A rover's driver needs a forward view from under the front deck. This part hangs the camera there.

Datum: the arm's slew axis and the underside of the plate above; y is negative forward.

- Two M4 bolts come down through the plate at (±50, -180).
- Two M5 screw heads, 9.5 mm across, stand under the plate at (±51.3, -123.8). They must stay within a key's reach, and may shift by 0.5 mm.
- Camera: 56 mm wide, 56 high, 40 deep, 95 g. It looks forward and has an M6 thread in the middle of its back.
- A motor 37 mm in diameter hangs on the axis, to 100 mm below the plate. The part should not hang lower.
- The camera needs shelter from stones thrown up from below.
- Two a year.

At 95 g the camera hardly loads anything, so the shape follows the screws and the view. A print in ABS makes flange, wall and shelf in one piece.

The flange is 4 mm thick and reaches from the bolts back to the wall. Over the two M5 heads it has 11 mm holes: 0.75 mm of room all round, enough for their shift, and a way in for the key. The wall is 80 mm wide, so it passes between those holes.

The wall is 6 mm thick, with a 6.4 mm hole for the camera's screw, 56 mm below the plate. Under the camera a 4 mm shelf runs 46 mm forward of the wall, 6 mm past the lens. It keeps stones off, and stops the camera from turning on its single screw. The whole ends 88 mm down, above the motor's end.

The part in FreeCAD (millimetres):

```python
"""Camera hanger. Hangs the network camera under the deck, on the slew plate's front bolts."""

from math import cos, radians, sin
import FreeCAD as App
import Part
from FreeCAD import Vector

INNER_BOLT_R = 134
SLEW_PLATE, SLEW_PLATE_BOLTS = (132, 380), [(a * 50, b * 180) for a in (1, -1) for b in (1, -1)]
Y = Vector(0, 1, 0)
Z = Vector(0, 0, 1)


def polar(r, angle, centre=(0, 0)):
    return (centre[0] + r * cos(radians(angle)), centre[1] + r * sin(radians(angle)))


def run(first, pitch, count):
    return [first + k * pitch for k in range(count)]


def rods(d, points, way, length):
    return [Part.makeCylinder(d / 2, length, Vector(*p), way) for p in points]


def block(xs, ys, zs):
    corner = Vector(min(xs), min(ys), min(zs))
    return Part.makeBox(abs(xs[1] - xs[0]), abs(ys[1] - ys[0]), abs(zs[1] - zs[0]), corner)


INNER_RACE_BOLTS = [polar(INNER_BOLT_R, a) for a in run(22.5, 45, 8)]
PLATE_RACE_BOLTS = [p for p in INNER_RACE_BOLTS if abs(p[0]) < SLEW_PLATE[0] / 2]  # these also hold the slew plate, and are tightened once the gears' mesh is set
EYE_BRACKET_WALL_Y, EYE_BRACKET_DROP, EYE_WALL, EYE_SIZE = -113, 88, 6, (56, 40, 56)

wall, bolts = EYE_BRACKET_WALL_Y, [p for p in SLEW_PLATE_BOLTS if p[1] < 0]
bracket = block((-60, 60), (bolts[0][1] - 10, wall), (-4, 0)).multiFuse([
    block((-40, 40), (wall - EYE_WALL, wall), (-EYE_BRACKET_DROP, 0)),
    block((-40, 40), (wall - 52, wall), (-EYE_BRACKET_DROP, 4 - EYE_BRACKET_DROP)),
]).removeSplitter()

holes = rods(4.4, [(*p, 0) for p in bolts], -Z, 4)
holes += rods(11, [(*p, 0) for p in PLATE_RACE_BOLTS if p[1] < 0], -Z, 4)
holes += rods(6.4, [(0, wall, 4 - EYE_BRACKET_DROP + EYE_SIZE[2] / 2)], -Y, EYE_WALL)

result = bracket.cut(holes)
Part.show(result)
```
